- Floor of a sunken pocket in a robot's side wall; holds three hand controls in one row.
- Pocket wall: an upright oval ring of 1.5 mm steel, 112 × 52 mm inside. The panel closes its inner end.
- Controls, each with a 16 mm threaded neck: a stop button with a 31 mm head, a selector with a 22 mm collar, a push button with a 20 mm collar.
- Each is held by a nut behind, 19 mm across flats; the neck's thread is 14 mm long.
- Fingers must reach round the stop head to twist it free.
- The stop button may be struck hard.
- 300 a year.

The controls need spacing for fingers more than for strength. At 33 mm pitch the stop head and the selector's collar are 6.5 mm apart, and the head stays 15.5 mm from the pocket's end. A wider pitch would take that gap from the end wall.

In a pocket of 112 × 52 mm, fingers do not get round the stop head. Its top lies 7 mm inside the skin, and even above and below it only 10 mm is free, while a fingertip is about 14 mm thick. I therefore draw this panel for a pocket of 128 × 64 mm inside, and ask the designers of the pocket wall and the skin to make the ring and its window that size, about the same middle. That leaves 15.5 mm at the pocket's end and 16 mm above and below the head, for thumb and finger. The panel does not fit the smaller ring.

The panel is a flat oval of 131 × 67 mm, the outside size of the larger pocket wall. It therefore covers the ring's edge and can be welded round the outside, where the bead does not show. A blow on the stop button presses the panel away from the ring, and this weld holds it.

I use 2 mm DC01: stiff enough over a 64 mm span, and it leaves ample thread for the nuts. The three holes are 16.2 mm. Everything is one laser-cut outline without bends or tapping, so 300 a year need no tool.

CAD program (CadQuery, mm):

```python
"""Side pocket panel."""

import cadquery as cq

SKIN = 2
THIN = 1.5
SIDE_POCKET = (128, 64)  # inside; leaves room for fingers round the stop head
SIDE_POCKET_PITCH = 33
BUTTON_HOLE = 16.2

size = SIDE_POCKET
buttons = [k * SIDE_POCKET_PITCH for k in (-1, 0, 1)]

panel = (
    cq.Workplane("XY")
    .slot2D(size[0] + 2 * THIN, size[1] + 2 * THIN)
    .pushPoints([(u, 0) for u in buttons])
    .circle(BUTTON_HOLE / 2)
    .extrude(-SKIN)
)

result = panel
```
